Design the underside of a hinged heater lid, 3,000 a year. Closed position: bench z 0, centreline x 0, y rearward; underside z 140.

- Hinge axis y 217, z 129: 9.8 mm hollow pivots, pushed in from outside through the lugs, end at x ±80.5. A 16 mm clip on each, between chamber and lug, reaches x ±76.3. Lug room: |x| over 75.1, y over 206, z over 116.7. 5 mm leads pass from pivots up into the lid. Snap-in plugs close the lugs' outer 10 mm holes.
- Reflector box, 141.2 × 127.2, centre (0, 104), passes through; its flange screws on from below at (±76, 54/154), (±55, 35/173).
- Lid shell, 207.5 inside, y from 8.2: screwed from below, bosses (±90, 24) at z 150, (±90, 198) at z 184.
- Lead clamps (±66, 208), z 150. Terminal block (±11, 194).
- Rubber bumpers, 10 × 3, (±61, 15), land on the chamber's top, z 138.
- It presses a switch pin at (0, 198).

The reflector may reach 240 °C in a fault. Lifting the instrument by its open lid puts 17 N on each lug.

The reflector is screwed straight to this plate and may reach 240 °C, above the melting point of PBT. I chose PPS with 40% glass, injection moulded: it stays stiff there, and one shot gives lugs, bosses and screw towers.

The plate is 2.5 mm thick with a rim standing 5 mm above it for stiffness. Its opening, 143 × 129, clears the reflector box by 0.9 mm.

Each lug is 20 mm wide and hollow, open into the lid, so the leads can turn upward inside it. Slides form the 10 mm pivot holes. The pivot bears on a 3.5 mm wall: 17 / (9.8 × 3.5) = 0.5 MPa.

Four hollow towers, 10 mm high in front and 44 at the rear, reach the shell's bosses. They open downward, so the screws go in from below and their heads stay inside.

The terminal block's holes are countersunk underneath, as only 2 mm is left above the chamber's top. The bumpers sit in recesses 1 mm deep.

CAD program (CadQuery, mm):

```python
"""Lid plate."""

import math
import cadquery as cq

WALL, DRAFT = 2.5, 1
PILOT, CLEAR = 2.35, 3.4  # holes for the 2.9 tapping screws and for M3


def both(*spots):
    return [(side * x, y) for x, y in spots for side in (-1, 1)]


def tan(degrees):
    return math.tan(math.radians(degrees))


SURROUND_TOP = 138
HINGE_Y, HINGE_Z, CHEEK_X, LUG_W, LUG_R, PIVOT_D = 217, 129, 76, 20, 9.5, 10
CLAMP_SCREWS = both((66, 208))
CLAMP_Z = 150
LID_HALF = 106
LID_FRONT = 6
LID_REAR = 231
LID_BOW = 3
LID_Z = 140
SHELL_SCREWS = {150: both((90, 24)), 184: both((90, 198))}  # by the height at which plate and shell meet
BUMPERS = both((61, 15))
BOX_Y = 104
BOX_W = 140
BOX_L = 126
BOX_SCREWS = both(*[(BOX_W / 2 + 6, BOX_Y + y) for y in (-50, 50)], *[(55, BOX_Y + side * (BOX_L / 2 + 6)) for side in (-1, 1)])
BLOCK_SCREWS = both((11, 194))


def pegs(spots, d, z0, z1, draft=DRAFT):
    """Round bosses or cored holes, d across at z0 and narrowing toward z1."""
    return cq.Workplane("XY", origin=(0, 0, z0)).pushPoints(spots).circle(d / 2).extrude(z1 - z0, taper=draft)


def bores(spots, d, z0, z1):
    return pegs(spots, d, z0, z1, 0)


def prism(sketch, z0, z1, draft=DRAFT):
    """The sketch at z0, narrowing by the draft toward z1."""
    return cq.Workplane("XY", origin=(0, 0, z0)).placeSketch(sketch).extrude(z1 - z0, taper=draft)


def lid_outline(inset):
    half, front, rear = LID_HALF - inset, LID_FRONT + inset, LID_REAR - inset
    return (
        cq.Sketch()
        .segment((half, rear), (half, front))
        .segment((-half, front))
        .segment((-half, rear))
        .arc((-half, rear), (0, rear + LID_BOW), (half, rear))
        .assemble()
        .vertices(">Y")
        .fillet(6.5 - inset)
        .reset()
        .vertices("<Y")
        .fillet(28 - inset)
        .reset()
    )


PLATE_TOP = LID_Z + WALL


def plate_cups(wall=0):
    """Screw wells, open from below."""
    cups = cq.Workplane("XY")
    for z, spots in SHELL_SCREWS.items():
        cups = cups.add(pegs(spots, 7.6 + 2 * wall, LID_Z + wall / 2, z - WALL * (1 - wall / 2), 0.7))
    return cups


def plate_lugs(inset=0):
    r, top = LUG_R - inset, PLATE_TOP - 1 + inset
    x0, width = CHEEK_X + 0.5 + inset * 1.4, LUG_W - inset * 2.8
    lug = (
        cq.Workplane("YZ", origin=(x0 - 1, HINGE_Y, HINGE_Z))
        .moveTo(-r, 0)
        .threePointArc((0, -r), (r, 0))
        .lineTo(r + 0.3, top - HINGE_Z)
        .lineTo(-r - 0.3, top - HINGE_Z)
        .close()
        .extrude(width + 2)
    )
    # the flanks spread upward from the hinge axis
    rise = 20
    lean = rise * tan(0.7)
    flanks = (
        cq.Workplane("XZ", origin=(x0, HINGE_Y, HINGE_Z))
        .polyline([(lean, -rise), (width - lean, -rise), (width + lean, rise), (-lean, rise)])
        .close()
        .extrude(LUG_W, both=True)
    )
    lug = lug.intersect(flanks)
    return lug.union(lug.mirror("YZ"))


# tray with its lugs, screw wells and bosses
plate = (
    prism(lid_outline(WALL + 0.1), LID_Z, PLATE_TOP + 5)
    .cut(prism(lid_outline(WALL + 1.9), PLATE_TOP + 5, PLATE_TOP))
    .union(plate_lugs())
    .union(plate_cups(2))
    .union(pegs(BOX_SCREWS, 6.4, LID_Z + 1, LID_Z + 8.5))
    .union(pegs(CLAMP_SCREWS, 6.8, LID_Z + 1, CLAMP_Z))
)

# round the roots of the wells and bosses
plate = (
    plate.edges("%CIRCLE")
    .filter(lambda e: e.IsClosed() and abs(e.Center().z - PLATE_TOP) < 1e-3)
    .fillet(0.8)
)

pivot_hole = (
    cq.Workplane("YZ", origin=(-LID_HALF, HINGE_Y, HINGE_Z))
    .circle(PIVOT_D / 2)
    .extrude(2 * LID_HALF)
)
box_opening = (
    cq.Workplane("XY", origin=(0, BOX_Y, LID_Z))
    .rect(BOX_W + 3, BOX_L + 3)
    .extrude(WALL)
    .edges("|Z")
    .fillet(1)
)

plate = (
    plate.cut(plate_lugs(WALL))
    .cut(plate_cups())
    .cut(pivot_hole)
    .cut(box_opening)
    .cut(bores(BOX_SCREWS, PILOT, LID_Z, LID_Z + 7))
    .cut(bores(BUMPERS, 10.4, LID_Z, SURROUND_TOP + 3))
    .cut(bores(CLAMP_SCREWS, PILOT, CLAMP_Z, PLATE_TOP))
)
for z, spots in SHELL_SCREWS.items():
    plate = plate.cut(bores(spots, CLEAR, z, z - WALL))

# countersunk from below, where the workplane's y runs backward
underside = cq.Workplane(cq.Plane(origin=(0, 0, LID_Z), xDir=(1, 0, 0), normal=(0, 0, -1)))
plate = (
    plate.copyWorkplane(underside)
    .pushPoints([(x, -y) for x, y in BLOCK_SCREWS])
    .cskHole(CLEAR, 6.8, 90, 3)
)

result = plate
```
